The handle of our golf trolley has a plain black grip, 39 mm in diameter. At its middle, on the side that faces the owner in use, there's a shallow scoop. I'd like a light-coloured accent in it that marks the middle of the handle and makes the grip look finished.

The scoop is curved along the grip with a radius of 340 mm. Across the grip it's a very flat ridge: from the middle line, where the grip's two halves meet, it falls 0.3 mm in 19.5 mm to either side. It's 4.5 mm deep at its centre, and its outline is a pointed oval about 110 mm long and 25 mm wide. The grip is ASA. Hands rub over the accent all day, with sun cream, sweat and rain, so it mustn't catch the skin, yellow or peel off. Nothing loads it beyond a thumb. 3,000 a year.

An open frame shows the scoop's shape and leaves most of the black grip in view, so the trim is a pointed oval ring with a bar across its middle. The bar marks the handle's centre.

It is about 106 mm long and 22 mm wide, which keeps it inside the scoop's outline. The ring is 2.5 mm wide and the bar 5 mm.

I mould it in white ASA. It stands up to sunlight, and as it is the same plastic as the grip, it bonds well and expands with it. The colour goes right through, so rubbing can't wear it off as it would paint.

The trim is curved to the scoop's 340 mm radius and its underside follows the fall to either side, so it lies flat on its bed without being sprung into place. It is 1.2 mm thick along the middle line and almost 1.4 mm at its long sides. The mould's parting follows the same curve. At the two tips, where the scoop runs out, it stands about 0.7 mm proud of the grip, and all of that lies in the rounding of its edge.

All upper edges of ring and bar are rounded to a radius of 0.8 mm. Left square, they would stand 1.2 to 1.4 mm above the scoop's floor and catch the skin. Where the bar meets the ring, the corners have a radius of 1 mm, so that the rounding runs on through them.

The part in CadQuery (millimetres):

```python
"""Grip trim."""

import cadquery as cq

GRIP_R = 19.5
SCOOP_R = 340
TRIM_T = 1.2
TRIM_W = 2.5

SCOOP_DRAFT = 0.3

lens = [(-58, 0), (-32, -11), (32, -11), (58, 0), (32, 11), (-32, 11)]


def rounded(block, inset=0.0):
    """A lens block with its tips and sides rounded, for an outline drawn in by inset."""
    return (
        block.edges("|Z and (>X or <X)").fillet(3.2 - inset)
        .edges("|Z and (>Y or <Y)").fillet(95 - inset)
    )


# lies in the grip's scoop
bed = (
    cq.Workplane("YZ", origin=(0, 0, SCOOP_R))
    .polyline([
        (0, SCOOP_R),
        (GRIP_R, SCOOP_R + SCOOP_DRAFT),
        (GRIP_R, SCOOP_R - TRIM_T),
        (-GRIP_R, SCOOP_R - TRIM_T),
        (-GRIP_R, SCOOP_R + SCOOP_DRAFT),
    ])
    .close()
    .revolve(360, (0, 0, 0), (1, 0, 0))
)

base = cq.Workplane("XY", origin=(0, 0, -1))
blank = rounded(base.polyline(lens).close().extrude(10))
opening = rounded(base.polyline(lens).close().offset2D(-TRIM_W).extrude(10), TRIM_W)
# the bar across its middle stays between the two windows
windows = opening.cut(cq.Workplane("XY").box(2 * TRIM_W, 40, 40))

trim = (
    blank.cut(windows)
    .edges("|Z")
    .edges(cq.selectors.BoxSelector((-TRIM_W - 0.5, -10, -2), (TRIM_W + 0.5, 10, 10)))
    .fillet(1)
    .intersect(bed)
)
# all round the top face, so that it doesn't catch the skin
trim = trim.faces().sort(lambda f: f.Area()).last().edges().fillet(0.8)

result = trim
```
